- Carries a 1.3 kg servo motor inside a robot's elbow and lets its belt be tensioned.
- Datum: the motor's shaft axis and flange face. The motor has a 60 mm square flange, 50 mm pilot and four M4 screws on a 70 mm circle, put in from behind.
- It mounts on the outside of a wall whose face is 61 mm to the right of the axis, seen from the shaft's end. M4 threads there lie 17 mm behind the flange face, 48.3 mm below and 53.2 mm above the axis.
- Motor and bracket enter through an opening in that wall. At the flange it reaches from 40 mm below to 46 mm above the axis; lengthways it runs from 34 mm ahead of the flange face to behind the motor.
- The belt runs 19 mm ahead of the flange face and pulls straight up with about 200 N. Tensioning needs ±0.8 mm up and down.
- A cable bundle and two plug pairs need support about 45 mm above the axis, 27 to 60 mm behind the flange face.
- 300 a year.

All three jobs fit one piece of 4 mm S235 sheet, laser-cut, bent and zinc-plated.

The main panel lies on the front of the motor flange, with a 50.3 mm hole for the pilot and four M4 threads. The belt pulls upward, parallel to this panel, the way it is stiff, and 4 mm gives the threads over five turns.

One side folds back through 90° and lies on the outside of the wall. Its neck is 66 mm wide and passes through the opening. Beyond it, two ears reach the threads above and below. Their slots are 6.5 mm long for M4, which gives ±1.25 mm of belt travel.

From the top edge a 12 mm wide arm folds back over the motor, 10 mm clear of it, and carries cables and plugs. Its end widens to 20 mm, so ties cannot slip off. The inside bend radius is 4 mm, equal to the sheet.

The model, in CadQuery:

```python
"""J4 motor bracket.

The origin is on the shaft axis at the main panel's front face, 4 mm ahead of the motor's flange face; x runs toward the wall, y down and z back along the motor.
"""

import cadquery as cq

ELBOW_RISE = 120
CLEAR = {4: 4.5}
ELBOW_FAR_Y = 61
SERVO_PILOT, SERVO_PCD = 50, 70
J4_MOTOR_X = 131
J4_MOTOR_Z = ELBOW_RISE - 54.66
J4_BRACKET_T, J4_BRACKET_SCREWS = 4, [(114, 17), (114, 118.5)]
J4_FOLD = ELBOW_FAR_Y - J4_BRACKET_T
J4_FOOT_SLOTS = [(J4_MOTOR_X - J4_BRACKET_T - x, J4_MOTOR_Z - z) for x, z in J4_BRACKET_SCREWS]

radius = J4_BRACKET_T  # inside of the bends
reach = radius + J4_BRACKET_T
mid = radius + J4_BRACKET_T / 2

# Main panel with the motor's pilot and screw holes
panel = (
    cq.Workplane("XY")
    .polyline([(-33, 33), (-33, -36), (33, -36), (33, -33), (J4_FOLD, -33), (J4_FOLD, 33)])
    .close()
    .extrude(J4_BRACKET_T)
)
panel = panel.edges("|Z and <X and >Y").fillet(4)
panel = panel.edges("|Z").edges(cq.selectors.NearestToPointSelector((33, -33, J4_BRACKET_T / 2))).fillet(2)
panel = (
    panel.faces(">Z")
    .workplane(origin=(0, 0, 0))
    .hole(SERVO_PILOT + 0.3)
    .faces(">Z")
    .workplane(origin=(0, 0, 0))
    .polarArray(SERVO_PCD / 2, 45, 360, 4)
    .hole(4)
)

# Foot against the wall, with slots along y
foot = (
    cq.Workplane("YZ", origin=(J4_FOLD + radius, 0, 0))
    .polyline([
        (-33, reach), (-33, reach + 5), (-59.5, reach + 5), (-59.5, reach + 25),
        (55, reach + 25), (55, reach + 5), (33, reach + 5), (33, reach),
    ])
    .close()
    .extrude(J4_BRACKET_T)
    .edges("|X and (<Y or >Y)")
    .fillet(3)
    .edges("|X")
    .edges(cq.selectors.BoxSelector((J4_FOLD, -34, reach + 4), (J4_FOLD + 10, 34, reach + 6)))
    .fillet(2)
)
slots = (
    cq.Workplane("YZ", origin=(J4_FOLD + radius, 0, 0))
    .pushPoints([(v, reach + u) for u, v in J4_FOOT_SLOTS])
    .slot2D(6.5, CLEAR[4])
    .extrude(J4_BRACKET_T)
)
foot = foot.cut(slots)

# Tongue back along the motor
tongue = (
    cq.Workplane("XZ", origin=(0, -36 - radius, 0))
    .polyline([
        (-6, reach), (-6, reach + 46), (-10, reach + 46), (-10, reach + 58),
        (10, reach + 58), (10, reach + 46), (6, reach + 46), (6, reach),
    ])
    .close()
    .extrude(J4_BRACKET_T)
    .edges("|Y and (<X or >X)")
    .fillet(2)
)

# Bends
foot_bend = (
    cq.Workplane("YZ", origin=(J4_FOLD, 0, reach))
    .moveTo(0, -mid)
    .rect(66, J4_BRACKET_T)
    .revolve(90, (0, 0, 0), (-1, 0, 0))
)
tongue_bend = (
    cq.Workplane("XZ", origin=(0, -36, reach))
    .moveTo(0, -mid)
    .rect(12, J4_BRACKET_T)
    .revolve(90, (0, 0, 0), (-1, 0, 0))
)

result = panel.union(foot_bend).union(foot).union(tongue_bend).union(tongue)
```
